- Ends a carriage's travel on a 25 mm wide guide rail. Four sit at the ends of two level rails and a fifth at the top of a sliding column: 1,000 a year.
- Datum: the rail's flat back face and centre line.
- Held by one M5 screw on the centre line, into the rail.
- Carries two bought rubber-covered pins: 12 mm diameter, 8 mm high, stud M5 x 7.
- The carriage's end face can be struck from 13.3 to 37.5 mm either side of the centre line, starting 2 mm above the rail's back.
- Along the rail, a hanger's edge is 7.5 mm from the screw on one side.
- Blow: 7.3 kg at 1 m/s, shared by two stops, about 1.8 J each. If the column's balancer rope parts, the fifth stop alone catches 2.65 kg after a fall of up to 885 mm, 23 J.
- It must not turn when one pin is hit first.

Two pins with one screw between them call for a bar across the rail. It is milled from 6061-T6, 50 x 12 x 7 mm with round ends. The 12 mm width keeps it 1.5 mm off the hanger.

The pins sit 19 mm either side of the centre. Their inner edges are then 13 mm out, 0.5 mm clear of the rail, and their rubber meets the solid part of the carriage's end. Each is screwed into a tapped M5 hole through the full 7 mm, the length of its stud.

A single screw would let the bar swing. So a recess 25.3 mm wide and 1 mm deep straddles the rail's 25 mm and holds the bar square. The screw passes through a 5.5 mm hole in the middle. The same bar serves rail and column, since both are 25 mm wide. How the pins' studs stand repeated blows, and whether the column's stop survives the 23 J fall, is to be tested.

CAD program (FreeCAD, mm):

```python
"""End stop."""

import FreeCAD as App
import Part
from FreeCAD import Vector

RAIL_W = 25
STOP_W, STOP_T, STOP_SPAN, STOP_SEAT = 12, 7, 38, 1
CLEAR = {3: 3.4, 4: 4.5, 5: 5.5, 6: 6.6}  # ISO 273, medium


def both_sides(half):
    """A half outline and its mirror image across x = 0."""
    return [*half, *[(-x, y) for x, y in reversed(half) if x]]


x, r, z = STOP_SPAN / 2, STOP_W / 2, STOP_SEAT - STOP_T
outline = Part.Wire([
    Part.LineSegment(Vector(-x, -r, z), Vector(x, -r, z)).toShape(),
    Part.Arc(Vector(x, -r, z), Vector(x + r, 0, z), Vector(x, r, z)).toShape(),
    Part.LineSegment(Vector(x, r, z), Vector(-x, r, z)).toShape(),
    Part.Arc(Vector(-x, r, z), Vector(-x - r, 0, z), Vector(-x, -r, z)).toShape(),
])
part = Part.Face(outline).extrude(Vector(0, 0, STOP_T))

seat_w = RAIL_W + 0.3
part = part.cut(Part.makeBox(seat_w, 2 * STOP_W, STOP_SEAT + 1, Vector(-seat_w / 2, -STOP_W, 0)))  # straddles the rail, and so can't turn

holes = [Part.makeCylinder(CLEAR[5] / 2, STOP_T + 2, Vector(0, 0, z - 1))]
for hx, hy in both_sides([(STOP_SPAN / 2, 0)]):
    holes.append(Part.makeCylinder(5 / 2, STOP_T + 2, Vector(hx, hy, z - 1)))
part = part.cut(holes)

result = part.removeSplitter()
Part.show(result)
```
